Inside each track frame of an 11 t seabed crawler, a stiffener is needed beside each cross beam, to carry the beam's bending moment from the frame's inner side plate over to the outer one. Taking the ground and the track's middle plane as datum, the two side plates have their inner faces 115 mm to either side, the 200 mm square beam butts against the inner plate from outside between 195 and 395 mm up, the frame's roof has its underside at 412 mm, and the chain's lower run fills the space up to 94 mm. On uneven ground one beam end may see half the machine's weight, 54 kN, acting at the track's middle, 130 mm from the beam's end; the frame stands in seawater, and 16 pieces are needed a year.

The moment at the beam's end is 54 kN × 130 mm = 7 kNm. A flat plate standing across the frame takes it in its own plane, where it is stiffest, so no fold or flange is needed.

It fills the 230 mm between the side plates and can be welded to both. In height it runs from the beam's underside at 195 mm to the roof at 412 mm. Starting level with the beam puts metal behind the beam's lower wall, where the moment's push or pull arrives, and ends 101 mm above the chain.

At 15 mm thick and 217 mm high the section has 15 × 217²/6 = 118,000 mm³, so 7 kNm gives 60 MPa. That leaves room for shock loads and rust.

The piece is a plain rectangle cut from S355 plate, without holes.

CAD program (CadQuery, mm):

```python
"""Track rib. Takes a cross beam's moment over to the outer plate.

Drawn lying flat: x runs across from the track's middle, y is the height over the ground, z the thickness.
"""

import cadquery as cq

FRAME_IN = 115
FRAME_T = 15
FRAME_Z = (115, 420)
ROOF_T = 8
BEAM = 200
BEAM_Z = 295

y0 = BEAM_Z - BEAM / 2
y1 = FRAME_Z[1] - ROOF_T

result = (
    cq.Workplane("XY", origin=(0, y0, 0))
    .rect(2 * FRAME_IN, y1 - y0, centered=(True, False))
    .extrude(FRAME_T)
)
```
